This link joins a robot's shoulder to its elbow, 1,250 mm away, and moves between two cheeks 330 mm apart. It holds three identical reducers: pilot 336 mm, flange 385 mm, body 77 mm deep, sixteen M12 screws on a 362 mm circle. With the shoulder axis and the robot's middle plane as datum, two of them sit at the shoulder on faces 135 mm either side, facing outwards. The third sits at the elbow on a face 50 mm to the far side, facing the near side, so that the forearm runs in the middle plane. Buffers on the neighbours strike the link 140 and 247 mm from the shoulder axis and about 240 mm from the elbow axis. Peak torques are 35,000 N m at the shoulder and 17,500 N m at the elbow. Two leads, 22 and 12 mm, must pass inside and leave on the elbow axis. Output: 300 a year.

A hollow, cranked beam with three deep pockets calls for a cored casting. Ductile iron gives stiffness and takes the blows of the stops, and sand casting suits the volume. The pattern parts 78 mm to the far side, with 1.5° of draft both ways. Beyond that line the front of the neck swells out by some 50 mm, and its stop rib further still, so along there the parting steps up to the rib's middle, 196 mm to the far side; a flat one would lock the pattern in the sand.

The walls are about 17 mm front and rear and 14 mm at the sides. At the neck the section modulus is roughly 850,000 mm³, so 17,500 N m gives about 21 MPa. Stiffness decides here, not strength.

The neck swings to the far side to bring the elbow's face to 50 mm. Each pocket is 80 mm deep, which leaves 3 mm behind the reducer for grease. A slot between the shoulder pockets lets the leads in.

The stops are part of the casting: a bridge across that slot, two heels, a rib on the neck, and a slot near the head for a separate steel wedge.

The part in CadQuery (millimetres):

```python
"""Lower arm: z runs from the shoulder axis to the elbow axis, called J3; x points to the rear, y to the far side."""

import math
import cadquery as cq


def ring(circle, count, start=0):
    return [(circle / 2 * math.cos(a), circle / 2 * math.sin(a)) for a in (math.radians(start + 360 * k / count) for k in range(count))]


def about_x(half):
    return half + [(x, -y, *rest) for x, y, *rest in half[::-1] if y]


def about_y(half):
    return half + [(-x, y, *rest) for x, y, *rest in half[::-1] if x]


ARM_LENGTH = 1250
DRAFT = 1.5  # degrees
STOCK = 3  # on cast faces that are machined
LEAD_ANGLE, PILOT_LEAD = 30, 1  # lead-in of milled bores: its length at a pilot or seat
LEAD_SLOPE = math.tan(math.radians(LEAD_ANGLE))
PITCH = {6: 1, 12: 1.75}
PASSAGE = 5
PLUG = 8
ZERO = 10
ZERO_DEPTH = 12
# Bolts: size, points, grip (what the screw clamps), length
ARM_CASE_BOLTS = (12, ring(362, 16, 11.25), 16, 35)
BRIDGE_ANGLE, BRIDGE_R, BRIDGE = 158, 140, (78, 50)  # its face lies at this angle from the arm's +x towards +z
HEEL = [(273, 12, 12), (273, 26, 12), (190, 108, 12), (180, 12, 12)]
ARM_PARTING, ARM_CRANK, NECK_BLEND = 78, 690, 36
ARM_ROWS = [(-20, 188, -140, 140, 23, 32, 32, 188), (130, 214, -140, 140, 26, 32, 32, 214), (310, 243, -140, 128, 30, 32, 32, 243), (430, 238, -140, 116, 30, 32, 32, 238),
            (610, 202, -140, 114, 30, 32, 32, 202), (745, 172, -140, 136, 30, 36, 38, 172), (820, 157, -137, 176, 30, 40, 50, 157), (890, 142, -78, 222, 30, 44, 64, 146),
            (945, 129, 8, 256, 28, 46, 74, 143), (1005, 118, 47, 274, 22, 48, 80, 147), (1070, 112, 47, 280, 14, 50, 84, 163), (1130, 112, 47, 284, 6, 54, 90, 179),
            (1190, 112, 47, 287, 5, 66, 110, 190), (1240, 112, 47, 287, 5, 86, 146, 196), (ARM_LENGTH, 112, 47, 287, 5, 86, 146, 196)]
ARM_WALLS, ARM_ROOM_FROM, ARM_ROOM_CORNER = (17, 14), 85, 12  # front and rear; both sides
FOOT_R, FOOT_FACE, FOOT_SEAT = 200, 135, 404
SLOT_HALF, SLOT_TOP, POCKET_FLOOR, POCKET_BOSS = 74, 186, 46, 182
POCKET_GAP, FOOT_OUTLET = 3, (-95, -100)  # grease leaves behind each reducer
ARM_POCKET = (336, 77 + POCKET_GAP)  # diameter and depth
HEAD_FACE, HEAD_R, HEAD_BACK, HEAD_BACK_SEAT, HEAD_OPENING, HEAD_FLOOR = 50, 196, 284, 370, 110, 139
ARM_ZERO_ANGLE, FOOT_ZERO_Y, HEAD_ZERO_Y = 202.5, 116, 68  # between two screws of the reducers
ARM_HOLE, ARM_SLOTS, ARM_SLOT = (92, 810), [(-90, 244), (90, 244)], (50, 14)
RIB_ANGLE, RIB_R, RIB_Y = 211, 235, 196  # where the buffer meets its top, about J3
RIB_TOP, RIB_TAIL, RIB_TAIL_AT, RIB_EDGE = about_x([(-4, 0, 26), (-68, 40, 8)]), about_x([(0, 0, 12), (-14, 9, 2)]), (-133, 1005), 4
STOP_AT = (-22, 1004)
STOP_SEAT_Y = 44
STOP_PLAY = 0.1
STOP_WIDTH = 34
STOP_LENGTH = 72
STOP_TAPER = 7
STOP_PAD, STOP_PAD_Y, STOP_PAD_HOLE = [(22, 1026, 14), (-72, 1024, 16), (-70, 984, 16), (-30, 958, 14), (22, 958, 14)], (80, 20), (-66, 1016)  # the wedge stands in a slot across it, whose walls take the blow
STOP_BOLTS = (12, [(0, -20), (0, 12)], 55, 75)
HEAD_COVER_BOSS = (212, 19)
HEAD_COVER_BOLTS = (6, ring(136, 4, 45), 3, 12)
EARTH_BOLTS = (6, [(0, 0)], 1.5, 12)
ARM_EARTH = (-68, 68)
CLAMP_HALF = (30, 18)
CLAMP_BOLTS = (6, [(x, 0) for x, _ in ARM_SLOTS], 2 * CLAMP_HALF[1], 50)  # in the arm, a driver reaches them through the two slots
CLAMP_POST = 16
X, Y, Z = cq.Vector(1, 0, 0), cq.Vector(0, 1, 0), cq.Vector(0, 0, 1)


def facing(origin, z, x):
    return cq.Location(cq.Plane(origin, x, z))


def pos(x, y, z=0):
    return cq.Location((x, y, z))


def up(z):
    return pos(0, 0, z)


def turn(axis, angle):
    return cq.Location((0, 0, 0), axis, angle)


def radial(angle, r, y):
    """A face on a boss about y; the angle counts from +x towards +z."""
    return turn((0, 1, 0), -angle) * facing((r, y, 0), X, Y)


SIDE = facing((0, 0, 0), -Y, X)  # sketches in (x, z), seen from the near side
ALONG_X = facing((0, 0, 0), X, Y)  # sketches in (y, z)
ALONG_Y = facing((0, 0, 0), Y, Z)  # sketches in (z, x)


def on(at):
    return cq.Workplane(cq.Plane(at))


def grown(circles, by):
    return [(x, y, r + by) for x, y, r in circles]


def belt(circles):
    """Start, middle and end of each arc of a belt laid anticlockwise round circles (x, y, r)."""
    spans, arcs = [], []
    for (x0, y0, r0), (x1, y1, r1) in zip(circles, circles[1:] + circles[:1]):
        spans.append(math.atan2(y1 - y0, x1 - x0) - math.acos((r0 - r1) / math.hypot(x1 - x0, y1 - y0)))
    for (x, y, r), come, go in zip(circles, spans[-1:] + spans, spans):
        wrap = (go - come) % math.tau
        arcs.append([(x + r * math.cos(come + k * wrap / 2), y + r * math.sin(come + k * wrap / 2)) for k in range(3)])
    return arcs


def around(circles, at):
    first, *others = belt(circles)
    flat = on(at).moveTo(*first[0]).threePointArc(first[1], first[2])
    for start, middle, end in others:
        flat = flat.lineTo(*start).threePointArc(middle, end)
    return flat.close()


def slab(circles, z0, z1, at):
    return around(circles, at * up(z0)).extrude(z1 - z0)


def rod(d, z0, z1, at):
    return on(at * up(z0)).circle(d / 2).extrude(z1 - z0)


def lead_in(d, at, depth=PILOT_LEAD):
    """The chamfer of a bore that opens in the frame's z = 0."""
    cone = cq.Solid.makeCone(d / 2 - LEAD_SLOPE, d / 2 + depth * LEAD_SLOPE, depth + 1, cq.Vector(0, 0, -depth - 1))
    return cq.Workplane(obj=cone.moved(at))


def lean(height):
    return abs(height) * math.tan(math.radians(DRAFT))


def hump(circles, z0, z1, at):
    """A drafted boss from z0 to z1."""
    ends = [around(circles, at * up(z0)).val(), around(grown(circles, -lean(z1 - z0)), at * up(z1)).val()]
    return cq.Workplane(obj=cq.Solid.makeLoft(ends, True))


def eased(rows, count):
    """Rows at even steps, on curves that pass through the given ones and never overshoot them."""
    steps = [math.hypot(b[0] - a[0], max(abs(v - u) for u, v in zip(a[1:], b[1:]))) for a, b in zip(rows, rows[1:])]
    rates = [[(v - u) / h for u, v in zip(a, b)] for a, b, h in zip(rows, rows[1:], steps)]
    slopes = [rates[0], *([2 * p * q / (p + q) if p * q > 0 else 0 for p, q in zip(a, b)] for a, b in zip(rates, rates[1:])), rates[-1]]
    starts, out = [sum(steps[:k]) for k in range(len(steps) + 1)], []
    for i in range(count):
        s = i * starts[-1] / (count - 1)
        k = max(j for j in range(len(steps)) if starts[j] <= s)
        t, h = (s - starts[k]) / steps[k], steps[k]
        out.append([(1 + 2 * t) * (1 - t) ** 2 * a + t * (1 - t) ** 2 * h * p + t * t * (3 - 2 * t) * b + t * t * (t - 1) * h * q for a, b, p, q in zip(rows[k], rows[k + 1], slopes[k], slopes[k + 1])])
    return out


def drilled(d, depth, at, points=((0, 0),)):
    """Holes into a face whose z points out of the metal."""
    return on(at).pushPoints(list(points)).circle(d / 2).extrude(-depth)


def tapped(bolts, at):
    size, points, grip, length = bolts
    return drilled(size, length - grip + 3 * PITCH[size], at, points)


FOOT_FACES = [facing((0, side * FOOT_FACE, 0), Y * side, -Z) for side in (-1, 1)]
HEAD_SEAT = facing((0, HEAD_FACE, ARM_LENGTH), -Y, -Z)
HEAD_COVER_FACE = facing((0, HEAD_BACK, ARM_LENGTH), Y, -Z)
STOP_FACE = facing((STOP_AT[0], STOP_SEAT_Y, STOP_AT[1]), -Y, X)
RIB_FACE = up(ARM_LENGTH) * turn((0, 1, 0), -RIB_ANGLE) * facing((RIB_R, RIB_Y, 0), -Z, X)
HEAD_AXIS = up(ARM_LENGTH) * ALONG_Y
FLOOR_THICK = FOOT_FACE - ARM_POCKET[1] - POCKET_FLOOR
FOOT_OUTLETS = [facing((FOOT_OUTLET[0], side * POCKET_FLOOR, FOOT_OUTLET[1]), Y * -side, X) for side in (-1, 1)]
HEAD_OUTLET = up(ARM_LENGTH) * radial(0, HEAD_R - 1.2, HEAD_FACE + ARM_POCKET[1] - POCKET_GAP)
POST_FACE, ARM_EARTH_FACE = SIDE * pos(0, ARM_SLOTS[0][1]), HEAD_COVER_FACE * pos(*ARM_EARTH)
ARM_HOLES = [*(tapped(ARM_CASE_BOLTS, face) for face in (*FOOT_FACES, HEAD_SEAT)), tapped(HEAD_COVER_BOLTS, HEAD_COVER_FACE), tapped(STOP_BOLTS, STOP_FACE),
             *(drilled(PLUG, FLOOR_THICK, outlet) for outlet in FOOT_OUTLETS),
             drilled(PASSAGE, HEAD_R - ARM_POCKET[0] / 2 + 2, HEAD_OUTLET), drilled(PLUG, 10, HEAD_OUTLET),
             drilled(ZERO, ZERO_DEPTH, radial(ARM_ZERO_ANGLE, FOOT_R, FOOT_ZERO_Y)),
             drilled(ZERO, ZERO_DEPTH, up(ARM_LENGTH) * radial(ARM_ZERO_ANGLE, HEAD_R, HEAD_ZERO_Y)),
             tapped(CLAMP_BOLTS, POST_FACE), tapped(EARTH_BOLTS, ARM_EARTH_FACE), drilled(16, 22, SIDE * up(-STOP_PAD_Y[1]), [STOP_PAD_HOLE])]


def wedge(length, corner, play=0):
    """The stop block's outline, which narrows towards J3."""
    taper, reach = math.radians(STOP_TAPER), length / 2 - corner
    return about_y([((STOP_WIDTH + play) / 2 - y * math.tan(taper) - corner / math.cos(taper), y, corner) for y in (-reach, reach)])


STOP_SEAT = wedge(STOP_LENGTH + 20, 9, STOP_PLAY)


def corner_curve(start, corner, finish):
    """The poles of a quarter of an ellipse that rounds this corner."""
    return [start, start + (corner - start) * 0.55, finish + (corner - finish) * 0.55, finish]


def arm_section(z, half, near, far, edge, across, deep, front):
    third, flanks = (far - deep - ARM_PARTING) / 3, []
    for side, out in ((1, half), (-1, front)):
        wall = lambda x, y: cq.Vector(side * (x - lean(y - ARM_PARTING)), y, z)
        flanks.append([corner_curve(wall(half - edge, near), wall(half, near), wall(half, near + edge)), [wall(half, near + edge), wall(half, ARM_PARTING)],
                       [wall(half, ARM_PARTING), wall(half, ARM_PARTING + third), wall(out, far - deep - third), wall(out, far - deep)],
                       corner_curve(wall(out, far - deep), wall(out, far), wall(out - across, far))])
    sides = [[flank[k][k] for flank in flanks] for k in (0, -1)]
    return cq.Wire.assembleEdges([cq.Edge.makeBezier(poles) for poles in (sides[0], *flanks[0], sides[1], *flanks[1][::-1])])


def arm_rows():
    """The skin at close steps; the neck's flanks run tangent into the head's circle."""
    rows = []
    for z, neck, *sizes, front in eased(ARM_ROWS, 64):
        head = math.sqrt(max(HEAD_R ** 2 - (ARM_LENGTH - z) ** 2, 0))
        half = max(neck, head) + max(NECK_BLEND - abs(neck - head), 0) ** 2 / (4 * NECK_BLEND)
        rows.append((z, half, *sizes, max(front, half)))
    return rows


def arm_room_rows():
    """The core, one wall inside the skin; below the crank every fourth row is enough."""
    skin, rows = arm_rows(), []
    for below, (z, half, near, far, *radii, front), above in zip(skin, skin[1:], skin[2:] + skin[-1:]):
        wall = lambda k: ARM_WALLS[k in (2, 3)] * math.hypot(1, (above[k] - below[k]) / (above[0] - below[0]) * (above[0] > z))
        rows.append((z, half - wall(1), near + wall(2), far - wall(3), *(max(r - ARM_WALLS[1], ARM_ROOM_CORNER) for r in radii), front - wall(-1)))
    return [row for row in rows if ARM_ROOM_FROM < row[0] < ARM_CRANK][::4] + [row for row in rows if row[0] >= ARM_CRANK]


def arm_body(rows, ruled=False):
    """A loft up to the J3 axis, whose last section turns about that axis to close the head."""
    sections = [arm_section(*row) for row in rows]
    front_side = cq.Solid.makeBox(400, 400, 100, cq.Vector(-400, 0, ARM_LENGTH - 50))
    half = cq.Face.makeFromWires(sections[-1]).intersect(front_side).Faces()[0]
    head = cq.Solid.revolve(half, 180, cq.Vector(0, 0, ARM_LENGTH), cq.Vector(0, 1, ARM_LENGTH))
    return cq.Workplane(obj=cq.Solid.makeLoft(sections, ruled)).union(cq.Workplane(obj=head))


def drum(r, y0, y1, edge):
    """A boss about y, drafted both ways from the arm's parting."""
    return (
        cq.Workplane("ZY")
        .polyline([(0, y0), (r - lean(ARM_PARTING - y0), y0), (r, ARM_PARTING), (r - lean(y1 - ARM_PARTING), y1), (0, y1)])
        .close()
        .revolve(360, (0, 0, 0), (0, 1, 0))
        .edges("<Y or >Y")
        .fillet(edge)
    )


def arm_skin():
    rib_ends = [around(RIB_TOP, RIB_FACE).val(), around(RIB_TAIL, facing((RIB_TAIL_AT[0], RIB_Y, RIB_TAIL_AT[1]), Z, -X)).val()]
    rib = cq.Workplane(obj=cq.Solid.makeLoft(rib_ends, True)).faces(">Z").edges().fillet(RIB_EDGE)
    skin = arm_body(arm_rows())
    skin = skin.union(drum(FOOT_R, -FOOT_FACE - STOCK, FOOT_FACE + STOCK, 4))
    skin = skin.union(hump(STOP_PAD, -HEAD_FACE - 6, -STOP_PAD_Y[1], SIDE).edges("<Y").fillet(6))
    for side in (-1, 1):
        skin = skin.union(hump(HEEL, side * SLOT_HALF, side * (FOOT_FACE - STOCK), SIDE))
    return skin.union(rib)


def arm_room():
    room = arm_body(arm_room_rows(), ruled=True)
    for side in (-1, 1):
        room = room.cut(rod(2 * FOOT_R - 6, side * SLOT_HALF, side * FOOT_FACE, ALONG_Y))
    room = room.union(slab([(0, SLOT_TOP - SLOT_HALF, SLOT_HALF), (0, -FOOT_R - 20, SLOT_HALF)], -300, 300, ALONG_X))
    for side in (-1, 1):
        room = room.cut(rod(2 * POCKET_BOSS, side * POCKET_FLOOR, side * FOOT_FACE, ALONG_Y))
    bridge = (
        on(SIDE * turn((0, 0, 1), BRIDGE_ANGLE) * up(-SLOT_HALF + 20))
        .center(BRIDGE_R, -BRIDGE[1] / 2)
        .rect(*BRIDGE)
        .extrude(2 * (SLOT_HALF - 20))
        .edges("|Y")
        .fillet(8)
    )
    posts = cq.Workplane("XZ", origin=(0, FOOT_FACE, 0)).pushPoints(ARM_SLOTS).circle(CLAMP_POST).extrude(FOOT_FACE, taper=DRAFT)
    return (
        room.cut(bridge)
        .cut(posts)
        .cut(rod(2 * HEAD_R - 4, HEAD_FACE, HEAD_FLOOR, HEAD_AXIS))
        .cut(slab(wedge(STOP_LENGTH + 16, 10, 14), STOP_SEAT_Y - STOP_PAD_Y[0], STOP_SEAT_Y, STOP_FACE * pos(0, -15)))
        .cut(rod(HEAD_COVER_BOSS[0], -HEAD_COVER_BOSS[1], 0, HEAD_COVER_FACE))
        .union(rod(ARM_HOLE[0], 100, 180, SIDE * pos(0, ARM_HOLE[1])))
        .union(rod(HEAD_OPENING, -40, 40, HEAD_COVER_FACE))
    )


arm = arm_skin().cut(arm_room())
# The three reducer pockets
for face in (*FOOT_FACES, HEAD_SEAT):
    arm = arm.cut(rod(ARM_POCKET[0], -ARM_POCKET[1], 30, face))
for face in (*FOOT_FACES, HEAD_SEAT):
    arm = arm.cut(rod(FOOT_SEAT, 0, 20, face)).cut(lead_in(ARM_POCKET[0], face))
arm = arm.cut(rod(HEAD_BACK_SEAT, 0, 20, HEAD_COVER_FACE))
arm = arm.cut(slab(STOP_SEAT, 0, 60, STOP_FACE))
arm = arm.cut(cq.Workplane("XZ", origin=(0, -100, 0)).pushPoints(ARM_SLOTS).slot2D(*ARM_SLOT, 90).extrude(50))
for holes in ARM_HOLES:
    arm = arm.cut(holes)

result = arm
```
